- Joins a gearmotor to a steel bracket, and lets the fitter tension the chain that it drives.
- Datum: the motor's shaft. The driven shaft lies 176.2 straight above.
- Motor face: 76 square, with a 28 mm pilot and four M5 threads on a 42 square.
- Bracket: four M6 threads, 50 apart across and 104 apart up and down, round a 76 mm hole that clears the pinion and the heads of the motor's screws.
- The 629 mm chain may wear by about 1 % before it is changed.
- Worst load: 675 N of chain pull, upward, if the drive's torque limiter seizes.
- Inside a closed pedestal, with some damp.
- 300 a year.

The motor's screws sit inside the bracket's, so a flat plate does the job: 76 x 128 mm, 4 mm stainless 304, laser cut and tumbled, with no bend and no coating to creep under the screws.

The four outer holes are upright slots with 3 mm of travel each way. Moving the motor 3 mm down takes up about 6 mm of chain, which is about 1 % of 629 mm, and 3 mm up gives the slack to close it. The slots still leave 5.7 mm of metal to the plate's ends.

Friction has to hold the setting. Four M6 screws at 5 kN each, with a friction of 0.15, grip with 3 kN against a pull of 675 N. The middle hole is 28.2 mm, so the motor's pilot centres the shaft and the M5 holes can have ordinary clearance.

The model, in CadQuery:

```python
"""Motor plate. Its slots tension the chain."""

import cadquery as cq

CLEAR = {3: 3.4, 4: 4.5, 5: 5.5, 6: 6.6}  # clearance holes, ISO 273
MOTOR_PLATE = (76, 128)
MOTOR_PLATE_T = 4
MOTOR_SLOTS = (50, 104)
MOTOR_HOLES = 42
MOTOR_PILOT = 28

result = (
    cq.Workplane("XY")
    .box(*MOTOR_PLATE, MOTOR_PLATE_T, centered=(True, True, False))
    .edges("|Z")
    .fillet(6)
    # pilot
    .cut(cq.Workplane("XY").circle(MOTOR_PILOT / 2 + 0.1).extrude(MOTOR_PLATE_T))
    # motor screws
    .cut(
        cq.Workplane("XY")
        .rarray(MOTOR_HOLES, MOTOR_HOLES, 2, 2)
        .circle(CLEAR[5] / 2)
        .extrude(MOTOR_PLATE_T)
    )
    # tension slots
    .cut(
        cq.Workplane("XY")
        .rarray(*MOTOR_SLOTS, 2, 2)
        .slot2D(6 + CLEAR[6], CLEAR[6], 90)
        .extrude(MOTOR_PLATE_T)
    )
)
```
